- Carries the tilting head of a robot's pan-tilt camera and encloses the pan drive.
- Datum: pan axis, at the underside of a round floor plate 4 mm thick and 140 mm across; z up, x along the tilt axis.
- Floor plate: four 3.4 mm screw holes on a 124 mm circle, at 55°, 125°, 235° and 305°.
- Inside: pan motor, 50 mm across, up to z = 32; beside it, centred at x = 40, a driver 24 mm along x, 56 mm across and 14 mm high.
- Head: ball of 62 mm radius with flats at x = ±44, centre at z = 125, tilting from -45° to 90°.
- Tilt motor's output: face at x = 45.5, three M3 threads on a 12 mm circle, 1 N m.
- Opposite pivot: 12 mm hollow pin with a 32 mm flange seated at x = -52.5, two small screws on a 24 mm circle. A 3 mm lead enters the head through it.
- Pivot caps: one over each pivot, 33.6 mm across, set in silicone in the arm's outer face, to be prised out for service.
- Tilt seal: O-ring 19 x 1.8 mm round the motor's output, between the head's flat and the arm.
- Room: 78 mm radius. Rain. 100 a year.

The body is a drum with two hollow arms and a ball-shaped recess. A mould for that would need several slides, which 100 a year can't repay, so it is sintered in PA12 and painted.

The drum is 140 mm across, like its floor, with 3 mm walls. Between the arms it is cut back to clear the ball by 1.2 mm, and the arms' inner faces at ±45.5 mm clear the flats by 1.5 mm, which squeezes the 1.8 mm O-ring by 17%. The arms are rounded off at z = 151.

Pivot screws need more than a thin skin, so the arms are 7 mm thick there. The motor's 1 N m puts only 1 / (3 × 0.006) = 56 N on each screw. A 34 mm pocket from outside gives access to each pivot, and its cap keeps the rain out on that side. The hollow pin has no O-ring and 0.2 mm of play in its 12.2 mm hole, so water from the gap beside the head could creep past it and through the lead's slot into the drum: its flange must be bedded in non-setting sealant.

The lead climbs inside one arm and passes a 14 mm slot into the pocket behind the hollow pin. Four bosses with 2.3 mm holes take self-tapping screws through the floor.

CAD program (CadQuery, mm):

```python
"""Camera body. A drum with two arms that are rounded off toward the head's crown."""

from math import asin, atan2, cos, degrees, radians, sin
import cadquery as cq

PTZ_R = 70
TILT_Z = 125
HEAD_R = 62
HEAD_X = 44
SHELL_T = 3
FLOOR_PCD = 124
TILT_OUT_PCD = 12
M3_CLEAR = 3.4


def polar(r, angle):
    return r * cos(radians(angle)), r * sin(radians(angle))


def circle_of(pcd, count, start=0):
    return [polar(pcd / 2, start + 360 * k / count) for k in range(count)]


def block(x, y, z):
    """A box between pairs of coordinates."""
    return cq.Workplane(origin=(x[0], y[0], z[0])).box(x[1] - x[0], y[1] - y[0], z[1] - z[0], centered=False)


ARM_X, BODY_H, TAPER_Z, TAPER = HEAD_X + 1.5, 68, 21, 11
FLOOR_SCREWS = [polar(FLOOR_PCD / 2, a) for a in (55, 125, 235, 305)]
PIN_SCREWS = circle_of(24, 2)
CHEEK_WALL = 7                                  # of the arms, under pin and servo screws
PIN_X = ARM_X + CHEEK_WALL


def camera_taper(wall):
    """What the drum loses between its arms, where it leans in toward the head."""
    r, x = PTZ_R - wall, ARM_X + wall
    return (
        cq.Workplane("XZ")
        .polyline([(r + TAPER / 4, TAPER_Z - (BODY_H - TAPER_Z) / 4), (r + TAPER / 4, BODY_H), (r - TAPER, BODY_H)])
        .close()
        .revolve(360, (0, 0, 0), (0, 1, 0))
        .intersect(block((-x, x), (-2 * r, 2 * r), (0, TILT_Z)))
    )


def camera_room():
    """The hollow of the drum and its arms"""
    return (
        cq.Workplane(origin=(0, 0, 4))
        .circle(PTZ_R - SHELL_T)
        .extrude(TILT_Z - 20 - 4)
        .cut(block((-ARM_X - SHELL_T, ARM_X + SHELL_T), (-PTZ_R, PTZ_R), (BODY_H - SHELL_T, TILT_Z)))
        .cut(camera_taper(SHELL_T))
        .cut(head_shape(-1.2 - SHELL_T))
    )


def head_shape(wall):
    """A ball with two flats, on the tilt axis; its seam lies at the crown."""
    r, x = HEAD_R - wall, HEAD_X - wall
    angle = degrees(asin(x / r))
    plane = cq.Plane(origin=(0, 0, TILT_Z), xDir=(0, 0, 1), normal=(1, 0, 0))
    return cq.Workplane(plane).sphere(r, angle1=-angle, angle2=angle)


body = (
    cq.Workplane(origin=(0, 0, 4))
    .circle(PTZ_R)
    .extrude(TILT_Z + 26 - 4)
    .faces(">Z")
    .edges()
    .fillet(26)
)

# the arms narrow toward the top
shoulder = (
    cq.Workplane("YZ")
    .polyline([(54, BODY_H), (80, BODY_H), (80, TILT_Z + 30), (8, TILT_Z + 30), (46, TILT_Z + 14)])
    .close()
    .extrude(PTZ_R, both=True)
    .edges(cq.selectors.NearestToPointSelector((0, 46, TILT_Z + 14)))
    .fillet(30)
)
body = (
    body.cut(shoulder)
    .cut(shoulder.mirror("XZ"))
    .cut(block((-ARM_X, ARM_X), (-PTZ_R, PTZ_R), (BODY_H, TILT_Z + 30)))
    .cut(camera_taper(0))
    .cut(head_shape(-1.2))
    .cut(camera_room())
)

# floor screws
boss = (
    cq.Workplane(origin=(FLOOR_PCD / 2, 0, 4))
    .circle(4.5)
    .extrude(16)
    .union(cq.Workplane(origin=(FLOOR_PCD / 2, 0, 4)).box(6.5, 9, 16, centered=(False, True, False)))
)
for x, y in FLOOR_SCREWS:
    body = body.union(boss.rotate((0, 0, 0), (0, 0, 1), degrees(atan2(y, x))))
body = body.cut(cq.Workplane(origin=(0, 0, 4)).pushPoints(FLOOR_SCREWS).circle(2.3 / 2).extrude(12))

for s in (1, -1):                               # under the pivot caps
    body = body.cut(
        cq.Workplane("YZ", origin=(s * PTZ_R, 0, TILT_Z)).circle(34 / 2).extrude(-s * (PTZ_R - PIN_X))
    )

left = cq.Workplane("YZ", origin=(PIN_X, 0, TILT_Z))
right = cq.Workplane("YZ", origin=(-PIN_X, 0, TILT_Z))
result = (
    body.cut(left.pushPoints(circle_of(TILT_OUT_PCD, 3, 90)).circle(M3_CLEAR / 2).extrude(-CHEEK_WALL))
    .cut(right.circle(12.2 / 2).extrude(CHEEK_WALL))
    .cut(
        cq.Workplane("YZ", origin=(-PIN_X, 0, TILT_Z))
        .pushPoints(PIN_SCREWS)
        .circle(2.3 / 2)
        .extrude(CHEEK_WALL)
    )
    .cut(block((-PTZ_R + 4, -PIN_X - 3), (-7, 7), (TILT_Z - 21, TILT_Z - 10)))   # the head's lead
)
```
